- In a robot's wrist, carries torque from a mitre gear to a belt pulley; 60 a year.
- Datum: the apex of the gear's cones, on the shaft's axis.
- Mitre gear: bore 20 mm, from 33.5 to 57 mm, keyway for a 6 × 4 key.
- Two ball bearings 20 × 42 × 12, at 57 to 69 and at 120 to 132 mm.
- Pulley: bore 20, from 136 to 156 mm, keyway for a 6 × 6 key.
- The gear already lies in the housing when the shaft goes in with both bearings on it.
- Peak torque 56 N m, reversing; belt pull about 2 kN; 1,270 rpm.
- Greased, closed room.

Everything on this shaft has a 20 mm bore, so the only free diameter is between the bearings. There I leave a collar of 26 mm, 51 long. Its two ends are the shoulders that both inner rings are pressed against, so no spacer is needed. The gear end stays at 20 and can enter the waiting gear.

The weakest section is under the pulley's key, where 3.5 mm are cut away. Counting only the 16.5 mm core, 56 N m gives 64 MPa in shear. The belt pulls 20 mm outside the bearing's middle: 40 N m there, or 51 MPa in bending on the full 20 mm. Hardened 42CrMo4 takes both, reversing, with a wide margin.

The seats are ground 0.013 mm over size, so that rings, gear and pulley sit tight. The shaft is turned from bar and ends 1 mm past the pulley.

The part in build123d (millimetres):

```python
"""Cross shaft A5. z = 0 is its gear end, 38 mm from the apex of the gear's cones; z runs toward the pulley."""

import math
from collections import namedtuple
from build123d import *

Holes = namedtuple("Holes", "way level points d depth kind frame point fine", defaults=["through", None, 140, False])  # kind: through, blind, flat, reamed, tapped, tapped through; slanted ones have a frame
Seat = namedtuple("Seat", "way level at d depth cored fit mouth groove", defaults=[0, False, 0, False])  # a round cut with its floor at level, from a cored diameter; mouth: height of its lead-in; a groove has two walls
Round = namedtuple("Round", "outside inside keys", defaults=[(), ()])  # a turned piece: (diameter, z) along z; keys: (key, diameter, z of its middle)
Key = namedtuple("Key", "width height sunk length")


def steps(z, *runs):
    """A stepped profile that starts at z: each run is (diameter, z at its end)."""
    ends = [z, *(end for _, end in runs)]
    return tuple(p for (d, end), start in zip(runs, ends) for p in ((d, start), (d, end)))


def toward(way):
    return Vector(*(float(way[0] + "1") * (axis == way[1]) for axis in "XYZ"))


def spot(way, level, at=(0, 0)):
    return Vector(*at[:"XYZ".index(way[1])], level, *at["XYZ".index(way[1]):])


def on(way, level=0, at=(0, 0), turn=0):
    """The place whose z points that way."""
    return Plane(spot(way, level, at), (0, 1, 0) if way[1] == "X" else (1, 0, 0), toward(way)).location * Rot(0, 0, turn)


LEAD_IN = 0.5
MOUTH_LEAD, MOUTH_ANGLE = 1.2, 30  # lets spigots and their O-rings into their seats
SNUG = 0.013  # goes on shafts under bearings and keyed hubs
PITCH = {3: 0.5, 4: 0.7, 5: 0.8, 6: 1, 8: 1.25, 10: 1.5, 12: 1.75, 16: 2, 20: 2.5, 24: 3}
FINE = {10: 1, 16: 1.5, 20: 1.5}  # fine pitches, by diameter
JIG_POINT = 118  # point angle of a twist drill
KEY_6 = Key(6, 4, 2.5, 16)
FULL_KEY_6 = Key(6, 6, 3.5, 18)
CROSS_SHAFT_5 = Round(steps(0, (20 + SNUG, 31), (26, 82), (20 + SNUG, 119)), (), [(KEY_6, 20, 10), (FULL_KEY_6, 20, 108)])
CUT = Mode.SUBTRACT


def listed(cuts):
    """Holes and seats out of any nest of lists and tables."""
    if isinstance(cuts, (Holes, Seat)):
        return [cuts]
    return [cut for each in (cuts.values() if isinstance(cuts, dict) else cuts) for cut in listed(each)]


def figure(corners):
    """A sketch through corners (u, v) or (u, v, radius)."""
    with BuildSketch() as sketch:
        points = [c[:2] for c in corners]
        Polygon(*(points if sum(a[0] * b[1] - a[1] * b[0] for a, b in zip(points, points[1:] + points[:1])) > 0 else points[::-1]), align=None)
        for c in corners:
            if len(c) > 2 and c[2]:
                fillet(sketch.vertices().sort_by_distance((*c[:2], 0))[0], c[2])
    return sketch.sketch


def across(axis, level, sketch):
    """The sketch laid square to an axis, with its u and v on the two others."""
    return Pos(spot("+" + axis, level)) * (dict(X=Plane.YZ, Y=Plane.XZ, Z=Plane.XY)[axis] * sketch)


def prism(axis, start, end, sketch, mode=Mode.ADD):
    return extrude(across(axis, start, sketch), end - start, dir=toward("+" + axis), mode=mode)


def revolved(outside, inside=(), at=Location(), mode=Mode.ADD):
    """The solid between two profiles of (diameter, z)."""
    inside = inside or ((0, outside[0][1]), (0, outside[-1][1]))
    half = Plane.XZ * figure([(d / 2, z) for d, z in (*outside, *inside[::-1])])
    return add(at * Solid.revolve(half.face(), 360, Axis.Z), mode=mode)


def led_in(profile, side):
    """The profile with a chamfer at both ends and at each shoulder; side is 1 outside, -1 inside."""
    if not profile:
        return ()
    ends = [(profile[0][0] - 9 * side, profile[0][1]), *profile, (profile[-1][0] - 9 * side, profile[-1][1])]
    out = []
    for (d0, z0), (d, z), (d1, z1) in zip(ends, ends[1:], ends[2:]):
        if any(z == a[1] == b[1] or z == c[1] == e[1] for a, b, c, e in zip(profile, profile[1:], profile[2:], profile[3:]) if a[0] * side > b[0] * side == c[0] * side < e[0] * side):
            out.append((d, z))  # the walls of a groove stay square
        elif z0 == z and d1 == d and (d - d0) * side > 2.9:
            out += [(d - 2 * LEAD_IN * side, z), (d, z + LEAD_IN)]
        elif d0 == d and z1 == z and (d - d1) * side > 2.9:
            out += [(d, z - LEAD_IN), (d - 2 * LEAD_IN * side, z)]
        else:
            out.append((d, z))
    return tuple(out)


def turned(piece):
    revolved(led_in(piece.outside, 1), led_in(piece.inside, -1))
    keyseats(piece)


def keyseats(piece):
    for key, d, z in piece.keys:
        with BuildSketch() as seat:
            with Locations((0, z)):
                SlotOverall(key.length, key.width, rotation=90)
        prism("X", d / 2 - key.sunk, d / 2 + 1, seat.sketch, CUT)


def thread_pitch(holes):
    return (FINE if holes.fine else PITCH).get(holes.d, 0)


def drilled_depth(holes):
    """How deep the drill's full diameter goes."""
    return holes.depth + dict(tapped=2 * thread_pitch(holes), reamed=0 if holes.point == JIG_POINT else 1.5).get(holes.kind, 0)


def drill_size(holes):
    if holes.kind.startswith("tapped"):
        return round(holes.d - thread_pitch(holes) + 0.01, 1)
    return round(holes.d) - (0.2 if holes.d < 13 else 0.5) if holes.kind == "reamed" else holes.d


def machined(*cuts):
    """Cuts seats and holes. Threads are plain, at their major diameter."""
    tools = []
    for cut in listed(cuts):
        if isinstance(cut, Seat):
            tools.append(Solid.make_cylinder(cut.d / 2, cut.depth + 0.01, Plane(on(cut.way, cut.level, cut.at))))
            if cut.mouth:
                slope = math.tan(math.radians(MOUTH_ANGLE))
                tools.append(Solid.make_cone(cut.d / 2 - slope, cut.d / 2 + (MOUTH_LEAD + 0.2) * slope, MOUTH_LEAD + 1.2, Plane(on(cut.way, cut.level, cut.at)).offset(cut.mouth - MOUTH_LEAD - 1)))
            continue
        half = [(0, 0.01), (cut.d / 2, 0.01), (cut.d / 2, -cut.depth)]
        if cut.kind in ("tapped", "reamed"):
            half += [(drill_size(cut) / 2, -depth) for depth in sorted({cut.depth, drilled_depth(cut)})]
        point = drill_size(cut) / 2 * math.tan(math.radians(90 - cut.point / 2)) * (cut.kind in ("tapped", "reamed", "blind"))
        tool = Solid.revolve((Plane.XZ * figure([*half, (0, -drilled_depth(cut) - point)])).face(), 360, Axis.Z)
        tools += [tool.moved((cut.frame or Location()) * on(cut.way, cut.level, at)) for at in cut.points]
    if tools:
        add(tools, mode=CUT)


def round_piece(piece, *cuts):
    with BuildPart() as part:
        turned(piece)
        machined(cuts)
    return part.part


result = round_piece(CROSS_SHAFT_5)
```
